The moving half of a spot welding gun needs a lever that carries both force and current, 500 a year. Its pivot is the datum, x points to the fixed arm and z up. The 25 mm pivot pin runs in insulating bushes, 32 mm outside with 6 mm flanges, between plates 152.4 mm apart, which end 35 mm below the pivot. At (-95, 132) an actuator pushes with 8.5 kN through an eye 21.4 mm wide on a 16 mm pin. A round electrode arm, 40 mm thick with 53 mm to hold, enters at (18.2, -113.5), its axis 6° off vertical, away from the fixed arm. It must come out for service. Its cap presses with 4.2 kN, 276 mm below the pivot. A flexible conductor, 40 mm wide, brings 2.8 kA (thermal) to a level face at z = -62, on M8 screws at x = -38 and -18, y = -60.

Force and current take the same piece, so I cast it in phosphor bronze. It is strong enough for an estimated 40 MPa in the neck. It conducts much worse than copper, so I keep the way from the conductor's face to the electrode arm short.

Sand casting suits 500 a year, and cores form the fork, the pivot bore and the clamp's slit. Faces that are machined have 3 mm of stock, the pivot bore 2.5 mm.

The hub is 140 mm long. With both bush flanges it fills the gap between the plates but for 0.2 mm a side, and its length keeps the arm from tilting. I bore it to 32 mm right through, so between the bushes the live lever stays 3.5 mm clear of the pin. Left as cast at 27 mm, the bore would be only 1 mm clear all round, and a core that sits 1 mm off would let the lever touch the pin. The lever is 44 mm thick, with a 22 mm slot for the actuator's eye. The eye's 0.3 mm a side is less than sand casting can hold, which is about 1 mm, so the slot is cored at 16 mm and milled to 22 mm.

The electrode arm sits in a 40 mm bore, 54 mm deep. A 6 mm slit and two M8 screws clamp it, so it makes good contact and still comes out. Hub ends, fork slot, socket and conductor face are milled.

CAD program (CadQuery, mm):

```python
"""Gun lever, drawn 6 degrees open. The origin is on the gun's mounting flange; the pivot lies at x = -140, z = -262."""

import math
import cadquery as cq

STOCK = 3  # on cast faces that are machined
PRINT = 30  # a core's length beyond the casting
LEAD_IN = 0.5


def side(corners, y0, y1):
    """Extrudes a side view (x, z), or (x, z, radius) where a corner is rounded, from y0 to y1."""
    sketch = cq.Sketch().polygon([c[:2] for c in corners + corners[:1]])
    for x, z, radius in (c for c in corners if len(c) == 3):
        sketch.reset().vertices(cq.NearestToPointSelector((x, z, 0))).fillet(radius)
    return cq.Workplane("XZ", origin=(0, y1, 0)).placeSketch(sketch.reset()).extrude(y1 - y0)


def turn(profile, plane):
    """Revolves corners (r, z) about the plane's normal."""
    section = cq.Plane(plane.origin, plane.xDir, plane.yDir * -1)
    return cq.Workplane(section).polyline(profile).close().revolve(360, (0, 0), (0, 1))


def seat(plane, d, depth):
    """An H7 bore with a lead-in."""
    r = d / 2
    return turn([(0, -depth), (r, -depth), (r, -LEAD_IN), (r + 2 * LEAD_IN, LEAD_IN), (0, LEAD_IN)], plane)


PIVOT = (-140, -262)
LEVER_PIN = (-235, -130)
GUN_RANGE = (-6, 14)  # degrees from the lever as drawn: cap on cap, wide open
RETURN_THICK = 15.875
POST_YS = (10, -60)
RETURN_TOP = -308
ARM_SPIGOT, SOCKET_DEPTH, SLIT = 40, 54, 6
LEVER_HALF, LEVER_HUB, FORK = 22, 70, 22
FORK_FLOOR = -165
SHANK_REACH, CAP_LENGTH = 35, 20
SHUT_SOCKET = cq.Plane((-2 * (SHANK_REACH + CAP_LENGTH), 0, -373), (-1, 0, 0), (0, 0, -1))
pivot = cq.Location((PIVOT[0], 0, PIVOT[1]))
MOVING_SOCKET = cq.Plane(pivot * cq.Location((0, 0, 0), (0, 1, 0), -GUN_RANGE[0]) * pivot.inverse * SHUT_SOCKET.location)
SHUNT_TOP, SHUNT_XS = RETURN_TOP - RETURN_THICK, (-178, -158)

# The casting
lever = side(
    [(-254, -110, 18), (-251, -198, 40), (-176, -290, 40), (-142, -330, 8), (-96, -330, 8), (-101, -240, 30), (-196, -190, 30), (-214, -110, 18)],
    -LEVER_HALF,
    LEVER_HALF,
)
lever = lever.faces("|Y").edges().fillet(4)

hub = turn(
    [(0, -LEVER_HUB - STOCK), (29, -LEVER_HUB - STOCK), (31, 0), (29, LEVER_HUB + STOCK), (0, LEVER_HUB + STOCK)],
    cq.Plane((PIVOT[0], 0, PIVOT[1]), (1, 0, 0), (0, 1, 0)),
)
socket_boss = turn([(0, STOCK), (32, STOCK), (34, -66), (0, -66)], MOVING_SOCKET)
clamp_lug = (
    cq.Workplane(MOVING_SOCKET)
    .workplane(offset=-44)
    .center(25, 0)
    .placeSketch(cq.Sketch().rect(50, 40).vertices().fillet(5).reset())
    .extrude(44 + STOCK)
)
shunt_bracket = side([(-188, SHUNT_TOP), (-148, SHUNT_TOP), (-140, -270), (-160, -262), (-188, -290, 10)], -69, -16)
shunt_pad = side([(-188, SHUNT_TOP - STOCK), (-148, SHUNT_TOP - STOCK), (-148, -310), (-188, -310)], -80, -16)

lever = lever.union(hub).union(socket_boss).union(clamp_lug).union(shunt_bracket).union(shunt_pad)

# The slit clamp that holds an electrode arm
slit = (
    cq.Workplane(MOVING_SOCKET)
    .workplane(offset=-46)
    .center((8 + 50 + PRINT) / 2, 0)
    .rect(50 + PRINT - 8, SLIT)
    .extrude(46 + PRINT)
)
socket_face = cq.Workplane(MOVING_SOCKET).circle(110 / 2).extrude(STOCK + 1)
flank = cq.Plane(MOVING_SOCKET.toWorldCoords((0, 20, 0)), MOVING_SOCKET.xDir, MOVING_SOCKET.yDir)
screws = [(38, 11), (38, 33)]
clamp_holes = cq.Workplane(flank).pushPoints(screws).circle(9 / 2).extrude(-20)
clamp_threads = cq.Workplane(flank).workplane(offset=-20).pushPoints(screws).circle(8 / 2).extrude(-21)

lever = (
    lever.cut(slit, clean=False)
    .cut(socket_face, clean=False)
    .cut(seat(MOVING_SOCKET, ARM_SPIGOT, SOCKET_DEPTH), clean=False)
    .cut(clamp_holes, clean=False)
    .cut(clamp_threads, clean=False)
)

# The bush seats meet in the middle, so that no cast metal is left close to the pin
for s in (1, -1):
    hub_face = cq.Plane((PIVOT[0], s * LEVER_HUB, PIVOT[1]), (1, 0, 0), (0, s, 0))
    lever = lever.cut(cq.Workplane(hub_face).circle(66 / 2).extrude(STOCK + 1), clean=False)
    lever = lever.cut(seat(hub_face, 32, LEVER_HUB), clean=False)

fork_slot = cq.Workplane("XY", origin=(-230, 0, FORK_FLOOR)).rect(100, FORK).extrude(56)
pin_hole = cq.Workplane("XZ", origin=(LEVER_PIN[0], LEVER_HALF + 1, LEVER_PIN[1])).circle(16 / 2).extrude(2 * LEVER_HALF + 2)
shunt_face = cq.Workplane("XY", origin=(-168, -65, SHUNT_TOP)).rect(52, 54).extrude(-STOCK - 1)
lever = lever.cut(fork_slot, clean=False).cut(pin_hole, clean=False).cut(shunt_face, clean=False)

# Blind M8 threads for the shunt
thread, depth, core = 14, 17, 6.8 / 2
point = core * math.tan(math.radians(31))
for x in SHUNT_XS:
    shunt_thread = turn(
        [(0, -depth - point), (core, -depth), (core, -thread), (4, -thread), (4, 0.2), (0, 0.2)],
        cq.Plane((x, POST_YS[1], SHUNT_TOP), (0, 1, 0), (0, 0, -1)),
    )
    lever = lever.cut(shunt_thread, clean=False)

result = lever
```
